The floor of a benchtop recirculating chiller carries its machinery on four M5 feet at (±99, 143) and (±99, 518), in mm from the middle of the cabinet's front, x right and y back, with its underside 25 above the bench. On it stand an 11.6 kg compressor on M6 mounts at (-65 and 55, 227 and 397), a pump at (-90 and -42, 497 and 540), an evaporator post at (4, 466 and 502), a valve bracket at (86.8, 291 and 305) and 6.35 mm lamps at (±61, 100). Cable tie mounts snap into 4.8 mm holes at (82, 255), (82, 170) and (-25, 150). It joins a front frame at y 28, x ±55, and a rear panel at y 579.6, x -20 and 55, both 38 up, past a lagged drain 47 wide at x -66, 52 up; side panels stand 238.6 apart, knocks reach 3 g, coolant spills, and 1,500 are made a year.

The compressor sets the load: 11.6 x 9.81 x 3 = 341 N in a knock, or 85 N at each mount. I use 1.9 mm galvanised sheet, which bends about (1.9 / 1.2)³ = 4 times less than 1.2 mm would. It is turret-punched and press-braked, so 1,500 a year need no press tool, and the zinc stands up to spilt coolant.

The long sides turn up 25 mm and stiffen the 375 mm between front and rear feet. The ends turn up 20 mm to give upright faces for the joints 38 mm above the bench. The rear one starts at x -36, because the drain's lagging hangs down to 28 mm and would foul its top edge at 45 mm.

A thread tapped in 1.9 mm would have under three turns, so the feet and end joints get pressed-in nuts. The compressor's mounts sit on M6 studs, pressed into 6 mm holes. Pump, post and bracket are screwed from below through 5 mm holes, which leave an M4 screw 0.5 mm of play all round.

CAD program (CadQuery, mm):

```python
"""Base."""

import math
import cadquery as cq

X, Y, Z = cq.Vector(1, 0, 0), cq.Vector(0, 1, 0), cq.Vector(0, 0, 1)
SIDES = (-1, 1)
T, PLATE = 1.21, 1.9  # 18 and 14 gauge steel; each bends with an inside radius of its thickness
DEPTH = 582
FOOT_H = 25
FRONT = 28  # depth of bezel and grille; the back of the front frame
FLOOR = FOOT_H + PLATE
REAR_Y = DEPTH - T  # outer face of rear panel
INNER = 118.8  # half width of the chassis
RETURN = 20
TAB = 99
CLEAR, CLINCH = 5, {4: (5.4, 7.9), 5: (6.4, 8.7)}  # clearance hole for M4; shank and body of self-clinching nuts
FEET = [(s * 99, y) for y in (143, 518) for s in SIDES]
LAMP_D, LAMPS = 6.35, [(s * 61, 100) for s in SIDES]
LINE_X = 104
POT_AT = (-5, 312)
POT_FEET = (120, 170)
FOAM = 6
EVAP_AT = (-6, 484)
POST_X = EVAP_AT[0] - FOAM
PIPE_CLIP_H = 5.2
BRACKET_X, BRACKET_Y = LINE_X - PIPE_CLIP_H, (284, 312)
PUMP_AT = (-66, 452)
TIE_HOLE = 4.8

BASE_FRONT = [(s * 55, 38) for s in SIDES]
BASE_REAR = [(x, 38) for x in (-20, 55)]
POST_FOOT = [(POST_X + 16, EVAP_AT[1] + s * 18) for s in SIDES]
PUMP_SEATS = [(PUMP_AT[0] + s * 24, PUMP_AT[1] + y) for s in SIDES for y in (45, 88)]
BRACKET_FOOT = [(BRACKET_X - 12, sum(BRACKET_Y) / 2 + s * 7) for s in SIDES]
TIES = {"drier": (82, 255), "right lamp": (82, 170), "left lamp": (-25, 150)}
POT_STUDS = [(POT_AT[0] + s * POT_FEET[0] / 2, POT_AT[1] + k * POT_FEET[1] / 2) for s in SIDES for k in SIDES]


def pierce(body, sheet, points, d=CLEAR, reach=5):
    """Cut round holes through the sheet that lies at a workplane."""
    return body.cut(sheet.pushPoints(points).circle(d / 2).extrude(reach, both=True))


def flange(corner, inward, way, width, height, t=T):
    """A square bend and its leg. corner: the middle of the sharp outside edge."""
    section = cq.Plane(origin=corner, xDir=inward, normal=inward.cross(way))
    outer, inner = 2 * t * (1 - math.sqrt(0.5)), t * (2 - math.sqrt(0.5))  # middles of the arcs
    return (
        cq.Workplane(section)
        .moveTo(2 * t, 0)
        .threePointArc((outer, outer), (0, 2 * t))
        .lineTo(0, height)
        .lineTo(t, height)
        .lineTo(t, 2 * t)
        .threePointArc((inner, inner), (2 * t, t))
        .close()
        .extrude(width / 2, both=True)
    )


y0, y1, past_drain = FRONT + 2 * PLATE, REAR_Y - T - 2 * PLATE, PUMP_AT[0] + 30
base = (
    cq.Workplane("XY", origin=(0, (y0 + y1) / 2, FOOT_H))
    .rect(2 * (INNER - 2 * PLATE), y1 - y0)
    .extrude(PLATE)
)
for s in SIDES:
    base = base.union(flange((s * INNER, (y0 + y1) / 2, FOOT_H), X * -s, Z, y1 - y0, 25, PLATE))
base = base.union(flange((0, FRONT, FOOT_H), Y, Z, 2 * TAB, RETURN, PLATE))
base = base.union(
    flange(((TAB + past_drain) / 2, REAR_Y - T, FOOT_H), Y * -1, Z, TAB - past_drain, RETURN, PLATE)
)

floor = cq.Workplane("XY", origin=(0, 0, FLOOR))
front = cq.Workplane("XZ", origin=(0, FRONT + PLATE, 0))
rear = cq.Workplane("XZ", origin=(0, REAR_Y - T - PLATE, 0))
base = pierce(base, front, BASE_FRONT, CLINCH[4][0])
base = pierce(base, rear, BASE_REAR, CLINCH[4][0])
base = pierce(base, floor, FEET, CLINCH[5][0])
base = pierce(base, floor, PUMP_SEATS + POST_FOOT + BRACKET_FOOT)
base = pierce(base, floor, POT_STUDS, 6)
base = pierce(base, floor, LAMPS, LAMP_D)
base = pierce(base, floor, list(TIES.values()), TIE_HOLE)

result = base
```
